- Joins a contactor's armature to four moving contact bridges and insulates them from each other at 400 V. Stroke 7 mm, 30 times an hour.
- Datum: the top of the nylon deck, 2.5 mm thick. It has 15.4 × 10.4 mm openings at x = ±10 and ±30; its underside stops the return.
- Armature: 22 mm wide, back face 5.5 mm below the datum, 3.1 mm cross hole 11 mm below.
- Power bridges at x = -30, -10 and 10: 10.5 mm wide with an 8 × 2 mm neck, undersides 10 mm up when open. Springs: 7.5 mm outside, 5.9 mm bore, 13.5 mm long.
- Holding bridge at x = 30: 7 mm wide, neck 4 × 1 mm, 8.6 mm up. Spring: 4 mm outside, 11 mm long.
- Bridges yield 2 mm after touching; power springs then press 14 N each.
- Cover: 2 mm thick, its underside 28.5 mm up, with 3.4 × 10.4 mm slots at x = ±30.
- Room below the deck: 78 mm wide.
- 20,000 a year.

Four bridges must move together yet stay insulated, so one moulding carries them all. I choose flame-retardant PBT with 30% glass: it swells little in damp air and slides well on the nylon deck.

Four towers of 15 × 10 mm rise from a 3 mm crossbar, with 0.2 mm of play in the deck. Two 3 mm wide flags run in the cover's slots. Guiding the carrier at two levels, 28.5 mm apart, keeps it from tilting. The flags stand 7 mm above the cover when open and flush when closed.

Each tower's window is 11 mm wide above and fits the bridge's neck below. A raised bridge slides in at full width, then drops into the notch. It needs 4.1 mm of lift to come out, and the contacts lift it only 2 mm. Pegs centre the springs. Beside the window, 14 / (2 × 2 × 10) = 0.35 MPa is small.

Two cheeks hold the armature on a cross pin. All windows face the mould's opening direction, so only the pin's hole needs side cores.

The part in CadQuery (millimetres):

```python
"""Carrier, open. Drawn lying as it is moulded: y runs along the stroke, toward the cover. The datum, the deck's top, is at y = DECK_Z = 81.5."""

import cadquery as cq

DRAFT = 0.5
WALL = 2.5
PLAY = 0.2
DECK_Z = 81.5
BODY_H = 110
LID_T = 2
PITCH = 20
*POLES, AUX_X = [(i - 1.5) * PITCH for i in range(4)]
STROKE, WIPE, LIFT = 7, 2, 4.5
STACK = 22
YOKE = 11
CORE_Z = 5
CORE_H = 35
ARMATURE_H = 29
ARMATURE_Z = CORE_Z + CORE_H + STROKE + ARMATURE_H
PIN_Z = ARMATURE_Z - YOKE / 2
PIN_HOLE = 3.1
BAR_T = 2
TIP_H = 1.5
STRIP_T = 1.6
PIP_H = 1
MAIN_BRIDGE, CONTROL_BRIDGE = (10.5, 35, 8, 2), (7, 23, 4, 1)  # width, length, neck, thickness
MAIN_SILL = DECK_Z + BAR_T + 2 * TIP_H + STROKE - WIPE
AUX_SILL = DECK_Z + STRIP_T + 2 * PIP_H + STROKE - WIPE
TOWER, TOWER_TOP, FLAG_W, FLAGS = (15, 10), 109.5, 3, [(POLES[0], 0), (AUX_X, 0)]
WELL_Z = 63
SWITCH_Z = 79
BREAK_Z = SWITCH_Z - 2 * PIP_H - CONTROL_BRIDGE[3]
GUIDE_T = 2
MAIN_SPRING = (0.8, 7.5, 5, 16.5, 13.5)
CONTROL_SPRING = (0.3, 4, 8, 16, BREAK_Z - GUIDE_T - WELL_Z)
SIDES, MIDDLE = (1, -1), [(0, 0)]


def boss(size, z0, z1, at=MIDDLE):
    """A drafted extrusion that narrows from z0 to z1. size: (x0, x1, y0, y1)."""
    x0, x1, y0, y1 = size
    return (
        cq.Workplane("XY", origin=((x0 + x1) / 2, (y0 + y1) / 2, z0))
        .pushPoints(at)
        .rect(x1 - x0, y1 - y0)
        .extrude(z1 - z0, taper=DRAFT)
    )


half, bar = TOWER[1] / 2, DECK_Z - WALL
towers = [([(x, 0) for x in POLES], MAIN_SILL, MAIN_BRIDGE, MAIN_SPRING), ([(AUX_X, 0)], AUX_SILL, CONTROL_BRIDGE, CONTROL_SPRING)]
reach, window = AUX_X + TOWER[0] / 2, TOWER[0] / 2 - 2

body = (
    boss((-reach, reach, ARMATURE_Z, bar), 0, half)
    .union(boss((-1.4, 1.4, PIN_Z - 4.5, bar), 0, half, [(s * (STACK / 2 + 1.6), 0) for s in SIDES]))  # cheeks
    .union(boss((-TOWER[0] / 2, TOWER[0] / 2, ARMATURE_Z, TOWER_TOP), 0, half, [(x, 0) for x in (*POLES, AUX_X)]))
    .union(boss((-FLAG_W / 2, FLAG_W / 2, TOWER_TOP - 1, BODY_H + LID_T + STROKE), 0, half, FLAGS))  # flush with the cover when closed
)
for at, sill, (_, _, neck, t), spring in towers:
    body = (
        body.cut(boss((-window, window, bar, sill - WALL), half, 1, at))
        .cut(boss((-neck / 2 - PLAY, neck / 2 + PLAY, sill, sill + LIFT), half, 0, at))
        .cut(boss((-window, window, sill + LIFT - 0.4, sill + t + spring[4]), half, 0, at))
    )
body = body.cut(boss((-window, window, TOWER_TOP - 5, TOWER_TOP - WALL), half, 1, [(AUX_X, 0)]))
body = body.mirror("XY", union=True)

for at, sill, (_, _, _, t), spring in towers:  # pegs guide the springs and stop the bridges
    pegs = (
        cq.Workplane("XZ", origin=(0, sill + t + spring[4] + 1, 0))
        .pushPoints(at)
        .circle(0.3 * spring[1])
        .extrude(spring[4] + 1 - LIFT)
    )
    body = body.union(pegs)

pin = cq.Workplane("YZ", origin=(0, PIN_Z, 0)).circle(PIN_HOLE / 2).extrude((STACK + 8) / 2, both=True)
result = body.cut(pin)
```
